- Guides a steel piston in an anodised aluminium bore and keeps the two metals apart.
- Bore: 16 mm.
- Piston: 15.6 mm outside, with a groove 14 mm in diameter and 2 mm wide. The ring has to pass over the end of the piston to reach it.
- Motion: 19.9 mm strokes at up to 47 mm/s, lightly greased.
- Side load on one ring: about 66 N in steady work, about 210 N for an instant at the end of a stroke.
- Air pressure is held by a separate seal.
- Factory air, some oil.
- Two rings per piston and two pistons per product: 6,000 a year.

At 6,000 a year a small ring that must slide on anodised aluminium is a moulding, and acetal runs well there with little grease.

It is 15.85 mm outside. That stands 0.125 mm proud of the piston and leaves 0.075 mm to the bore on each side, so the ring touches first. The inside matches the 14 mm groove, which makes the wall 0.925 mm. A width of 1.8 mm leaves 0.2 mm of end play in the groove. On 15.85 × 1.8 = 28.5 mm², 66 N is 2.3 MPa and the blow about 7.4 MPa.

A 1.5 mm split lets it spring over the piston. Opening the inside from 14 to 15.6 mm strains the wall by about 0.6 percent if it bends evenly. The split can stay open because the ring seals nothing. It is moulded with the split in it, gated on the opposite side.

The part in build123d (millimetres):

```python
"""Wear ring."""

from build123d import *

WEAR_GROOVE_D = 14
WEAR_D, WEAR_W, WEAR_GAP = 15.85, 1.8, 1.5

with BuildPart() as ring:
    with BuildSketch():
        Circle(WEAR_D / 2)
        Circle(WEAR_GROOVE_D / 2, mode=Mode.SUBTRACT)
        Rectangle(WEAR_D, WEAR_GAP, align=(Align.MIN, Align.CENTER), mode=Mode.SUBTRACT)
    extrude(amount=WEAR_W / 2, both=True)

result = ring.part
```
